In a robot's wrist a bearing sits on the end of a hollow steel journal, and its inner ring must be held there without play.

Datum: the bearing's outer end face and its axis.

- Bearing 90 × 106 × 8 mm. The journal ends 0.2 inside the datum, and is bored Ø56 for two cable leads that move as the wrist turns.
- Six M4 screws on Ø69 pass through this part and the journal into the wrist.
- A fixed ring with a bore of Ø100 lies on the bearing's outer ring, in the same plane.
- The leads sweep past 10 mm outside the datum, screw heads included in that room.
- With the wrist's axis upright, load and wrist push along it with 60 kg, about 590 N.
- Needed yearly: 300.

The journal stops 0.2 mm short of the bearing's face, so a flat washer screwed over it lands on the inner ring first and clamps it. No step is needed, and the part can be cut by laser from S235 sheet.

The outside is Ø95. That covers 2.5 mm of the inner ring all round and leaves 2.5 to the fixed ring beside it. The bore is Ø56, flush with the journal's, so the leads meet no ledge. The laser leaves its edge sharp, and the moving leads would chafe on it, so the bore's outer edge is rounded to 0.5 mm before plating. The ring goes on with that edge outward, on the side of the screw heads.

Sheet of 3.04 mm is thick enough. The screws stand 11 mm inside the inner ring's edge, so they dish the sheet over the gap until its bore touches the journal, 17.5 mm from that edge: a tilt of 0.2 / 17.5 = 0.0114. As a ring in bending it takes 2π × 210,000 × 3.04³ × ln(95/56) × 0.0114 / (12 × 11), about 1.7 kN, and all of that clamps the inner ring against the push of 590 N. A bearing 0.1 under width still gets half, 0.85 kN. The bore's edge then bears 210,000 × 1.52 × 0.0114 / 28, about 130 N/mm², and S235 yields at 235. Further tightening goes mostly into the journal, but at 4 kN a screw, 22 kN more in all, it also bends the sheet between bore and inner ring: 22,000 × 11 × 6.5 / (17.5 × 2π × 34.5) is about 415 N mm on each mm of the screws' circle, and 6 × 415 / 3.04² about 270 N/mm². So the sheet yields a little at the screws. It can sink only 0.07 mm there before it lies on the journal, and the inner ring keeps its 1.7 kN and more. With 4 mm of screw head the stack is 7 high and stays 3 clear of the leads. The six holes are Ø4.5. Zinc plating keeps rust out of the bearing.

CAD program (build123d, mm):

```python
"""Clamp ring."""

import math
from typing import NamedTuple
from build123d import *

RING_SHEET = 3.04
TAP_DRILL = {3: 2.5, 4: 3.3, 5: 4.2, 6: 5, 8: 6.8, 10: 8.5, 12: 10.2}
CLEAR = {3: 3.4, 4: 4.5, 5: 5.5, 6: 6.6, 8: 9, 10: 11, 12: 13.5}
COUNTERBORE = {4: 8, 5: 10, 6: 11, 8: 14, 10: 18, 12: 20}
DRILL_POINT = 140
MARK_D, MARK_DEPTH = 4, 5  # of a mastering hole; this ring has none
IDLE_SHOULDER = 95
IDLE_BORE = 56
IDLE_CIRCLE = 69
BORE_ROUND = 0.5  # on the bore's outer edge, where the leads move


def sin(angle):
    return math.sin(math.radians(angle))


def cos(angle):
    return math.cos(math.radians(angle))


def tan(angle):
    return math.tan(math.radians(angle))


def polar(r, angle, centre=(0, 0)):
    return centre[0] + r * cos(angle), centre[1] + r * sin(angle)


def ring(d, count, start=0, centre=(0, 0)):
    return [polar(d / 2, start + 360 * k / count, centre) for k in range(count)]


def spot(side, level, u, v):
    """A point of a face that looks toward side ("+X" to "-Z"); u and v are the other two coordinates."""
    return Vector({"X": (level, u, v), "Y": (u, level, v), "Z": (u, v, level)}[side[1]])


def face_plane(side, level, u=0, v=0):
    return Plane(spot(side, level, u, v), x_dir=spot(side, 0, 1, 0), z_dir=spot(side, int(side[0] + "1"), 0, 0))


def places(holes):
    return [face_plane(holes.side, holes.level, *point).location for point in holes.points]


def revolved(profile):
    """A solid about z through (radius, z) points."""
    with BuildPart() as part:
        with BuildSketch(Plane.XZ):
            Polygon(*profile, align=None)
        revolve(axis=Axis.Z)
    return part.part


def point_length(d):
    return d / 2 / tan(DRILL_POINT / 2)


class Drilled(NamedTuple):
    """Plain holes from the face that a head bears on, with a counterbore or spot face above it."""

    side: str
    level: float
    points: list
    d: float
    depth: float
    sunk: float = 0
    height: float = 0
    reamed: bool = False

    def tool(self):
        r = self.d / 2
        top = [(0, self.height), (self.sunk / 2, self.height), (self.sunk / 2, 0)] if self.sunk else [(0, 0)]
        return revolved([*top, (r, 0), (r, -self.depth), (0, -self.depth - point_length(self.d))])


def bolt_holes(side, level, points, size, depth, height=0):
    return Drilled(side, level, points, CLEAR[size], depth, COUNTERBORE[size] if height else 0, height)


class Port(NamedTuple):
    """A tapped cross hole, drilled in a jig along -z of its place."""

    place: Location
    size: int
    depth: float
    drilled: float

    def tool(self):
        r, core = self.size / 2, TAP_DRILL[self.size] / 2
        return revolved([(0, 1), (r, 1), (r, -self.depth), (core, -self.depth), (core, -self.drilled), (0, -self.drilled - core / tan(59))])


class Mark(NamedTuple):
    """A mastering hole, drilled in a jig along -z of its place."""

    place: Location

    def tool(self):
        r = MARK_D / 2
        return revolved([(0, 2), (r, 2), (r, -MARK_DEPTH), (0, -MARK_DEPTH - r / tan(59))])


def machine(*features):
    """Cuts faces, seats and holes into the part that is being built."""
    for feature in features:
        tool = feature.tool()
        with Locations(*([feature.place] if isinstance(feature, (Port, Mark)) else places(feature))):
            add(tool, mode=Mode.SUBTRACT)


def rounded(width, length, corner, centre=(0, 0), angle=0):
    """A rounded rectangle, a slot or a circle."""
    with BuildSketch() as sketch:
        with Locations(centre):
            if 2 * corner >= width:
                Circle(corner)
            elif 2 * corner >= length:
                SlotOverall(width, length, rotation=angle)
            else:
                RectangleRounded(width, length, corner, rotation=angle)
    return sketch.sketch


def circle(d, centre=(0, 0)):
    return rounded(d, d, d / 2, centre)


IDLE_POINTS = ring(IDLE_CIRCLE, 6, 30)

with BuildPart() as part:
    extrude(circle(IDLE_SHOULDER) - circle(IDLE_BORE), RING_SHEET)
    fillet(part.faces().sort_by(Axis.Z)[-1].inner_wires()[0].edges(), BORE_ROUND)  # this face looks outward
    machine(bolt_holes("+Z", RING_SHEET, IDLE_POINTS, 4, RING_SHEET))

result = part.part
```
